We need a plain bearing for the free shoulder and hip hinges of a wearable lifting suit. Two of them work in each hinge, one from either face of an aluminium block 22 mm thick with a 12 mm bore right through. The steel pin is 9.93 mm. A fork's cheeks stand 1.5 mm off the block's faces, and the bearing has to keep block and cheek apart. In that same gap an O-ring of 17 mm inside diameter and 1.8 mm cord must be centred round the bearing.

The hinge swings slowly, through 60° at most. A drive beside it can tip the pin with 63 N m, which the pair takes as a couple. Grease is allowed; dust and sweat will be about. Eight hinges a suit and two suits a year make 32 pieces.

Slow swinging under a high edge load suits greased phosphor bronze, and 32 pieces a year are simply turned from bar. Seat and bore are cut in one chucking, so they run true to each other.

The body is 12.03 mm for a press fit in the 12 mm bore, and 8 mm long. Two of them leave 6 mm free in the middle of the block, where grease can stay. The bore is 10 mm, which gives the pin 0.07 mm before the press closes it a little.

The flange is 1.4 mm thick in a gap of 1.5, so the hinge has 0.2 mm of end play in all. Its 17 mm rim centres the O-ring.

With the flange, each bush carries the pin over 9.4 mm, and the middles of the two lie 15.4 mm apart. The tipping torque gives 63 / 0.0154 = 4,100 N, or 44 MPa on 10 × 9.4 mm.

The part in CadQuery (millimetres):

```python
"""Hinge bush."""

import cadquery as cq

PRESS = 0.03
PIN_D = 10
BUSH_D = 12
BUSH_L = 8
BUSH_FLANGE = 1.4
FLANGE_D = 17

result = (
    cq.Workplane("XY")
    .circle(FLANGE_D / 2)
    .extrude(BUSH_FLANGE)
    .faces("<Z")
    .workplane()
    .circle((BUSH_D + PRESS) / 2)
    .extrude(BUSH_L)
    .faces("<Z")
    .edges()
    .chamfer(0.3)
    .faces(">Z")
    .workplane()
    .hole(PIN_D)
    .faces(">Z")
    .edges()
    .chamfer(0.3)
)
```
